Please design the stub that joins a KF25 fitting to the wall of our evaporator's vacuum chamber. Each chamber has three, for gauge, vent valve and relief valve, and we build 12 chambers a year: 36 stubs.

The chamber is an upright 304L tube, 203.2 mm outside and 197.2 mm in the bore, with a radial hole of 25.5 mm for each stub. The KF25 face must stand 125 mm from the chamber's axis. It needs the standard 40 mm flange with its 15° clamping taper, and a 26.2 mm recess for the centring ring.

Inside is high vacuum, 1 × 10⁻⁵ mbar or lower, with air pressure outside. The wall may reach an estimated 140 °C. The heaviest fitting is the gauge: 650 g, ending 94 mm beyond the face.

This stub has to seal at both ends, so flange and tube are turned as one piece from 304L bar. That leaves a single weld, to a shell of the same steel.

The tube is 25.4 mm outside, which slips into the 25.5 mm hole, and 22 mm in the bore. It is 26.4 mm long, so its end comes level with the chamber's bore. The weld can then run on the vacuum side and leave no crevice open to the vacuum. The end is cut square: the bore's curve puts it only 0.8 mm deeper in the wall at the sides, too little to justify milling a saddle.

The 1.7 mm wall carries the gauge easily. Even with all its weight at the far end, 6.4 N × 117 mm = 0.75 N·m at the shell; over a section modulus of 703 mm³ that is 1.1 MPa.

The flange's face, recess and taper follow KF25, so any standard gauge or valve fits.

The model, in build123d:

```python
"""Port stub."""

import math
from functools import cache
from build123d import *

SHELL_D = 203.2
WALL = 3
SHELL_BORE = SHELL_D - 2 * WALL
KF_D, KF_RECESS, KF_TUBE, KF_BORE = 40, 26.2, 25.4, 22
PORT_REACH = 125
HERE = [Location()]


def turned(*profile, place=HERE[0], mode=Mode.ADD):
    """Revolves a closed profile of (diameter, z) about the place's z."""
    with BuildSketch(Plane(place * Plane.XZ.location)) as outline:
        with BuildLine():
            Polyline(*((d / 2, z) for d, z in profile), close=True)
        make_face()
    revolve(outline.sketch, Axis(place), mode=mode)


def kf_flange(place=HERE[0]):
    """KF25, ISO 2861: the face lies at the place, the tube goes along its z."""
    back = 3 + (KF_D - KF_TUBE) / 2 * math.tan(math.radians(15))
    turned((KF_RECESS, 0), (KF_D, 0), (KF_D, 3), (KF_TUBE, back), (KF_TUBE, 8), (KF_BORE, 8), (KF_BORE, 2.5), (KF_RECESS, 2.5), place=place)


@cache
def make_port_stub():
    length = PORT_REACH - SHELL_BORE / 2
    with BuildPart() as piece:
        kf_flange()
        turned((KF_BORE, 8), (KF_TUBE, 8), (KF_TUBE, length), (KF_BORE, length))
    return piece.part


result = make_port_stub()
```
